- Seals a removable lid over the wiring opening of an outdoor inverter to IP65. Electricians open it a few times in its life.
- Datum: centre of the opening, on the bulkhead's face; mm.
- The opening has a raised bead whose foot measures about 279 x 118, corner radius 15. The seal lies outside it.
- The lid is a flat 2.5 mm aluminium plate, 298 x 145 with corner radius 9. Nothing may show past its edge.
- Screwed down, the lid stands 2 mm off the bulkhead.
- Six screws pass through round spacers, 7 across and 2 high, at (±143, 63.5), (±143, −55.5) and (0, ±66.5). The spacers must stay with the lid when it comes off.
- The lid may bow by no more than 0.25 mm between screws.
- −20 to 60 °C, damp air; 30,000 a year.

A 2 mm gap and a thin lid call for a soft seal, so I take closed-cell EPDM foam, 3 mm thick. Squeezed to 2 mm it is compressed by 33 %. It is cut flat from adhesive sheet with a steel rule, and stuck to the lid, never to the bulkhead.

The inner edge follows the bead's foot, 279 x 118. The gasket is on the lid before it meets the bead, so the lid's edge and screw holes place it. Along the long sides the band is only 4 mm wide. Carried out to the lid's edge it would be 13.5 mm wide and push more than three times as hard on each millimetre, just where the lid spans furthest between screws.

The foam widens to ears round the screws. Their 6.8 mm holes grip the 7 mm spacers, so these come away with the lid. At least 3.3 mm of foam remains between any hole and the opening. On the short sides the band is 9.5 mm wide.

The model, in CadQuery:

```python
"""Wiring gasket."""

import cadquery as cq

SIDES = (-1, 1)


def both(*points):
    """Points (x, z) on the left and on the right."""
    return [(side * x, z) for side in SIDES for x, z in points]


OPENING = (271, 110)
OPENING_Z = 129.5
OPENING_R = 11
WIRING_LID, WIRING_GASKET = (298, 145, 9), (OPENING[0] + 8, OPENING[1] + 8, OPENING_R + 4)  # the gasket lies round the bead
WIRING_BAND = 4
WIRING_EAR = 6
WIRING_SCREWS = both((143, 193), (143, 74)) + [(0, 196), (0, 63)]
WIRING_HOLES = [(x, z - OPENING_Z) for x, z in WIRING_SCREWS]
FOAM_T = 3
STOP_HOLE = 6.8


def blanked(corners, t):
    """A sheet of thickness t with an outline through corners (x, y, radius)."""
    sheet = cq.Workplane("XY").polyline([(x, y) for x, y, _ in corners]).close().extrude(t)
    for x, y, r in corners:
        sheet = sheet.edges(cq.selectors.NearestToPointSelector((x, y, t / 2))).fillet(r)
    return sheet


def wiring_gasket_corners():
    """The lid's outline as (x, y, radius), cut back between the screws of the long sides."""
    (w, h, r), band = WIRING_LID, WIRING_GASKET[1] / 2 + WIRING_BAND
    ear = w / 2 - 2 * WIRING_EAR - 1
    quarter = [(w / 2, h / 2, r), (ear, h / 2, 2), (ear, band, 2), (WIRING_EAR, band, 2), (WIRING_EAR, h / 2, 4)]
    right = [(x, -y, r) for x, y, r in quarter[::-1]] + quarter
    return right + [(-x, -y, r) for x, y, r in right]


width, height, radius = WIRING_GASKET
holes = cq.Workplane("XY").pushPoints(WIRING_HOLES).circle(STOP_HOLE / 2).extrude(FOAM_T)
opening = cq.Workplane("XY").rect(width, height).extrude(FOAM_T).edges("|Z").fillet(radius)

result = blanked(wiring_gasket_corners(), FOAM_T).cut(holes).cut(opening)
```
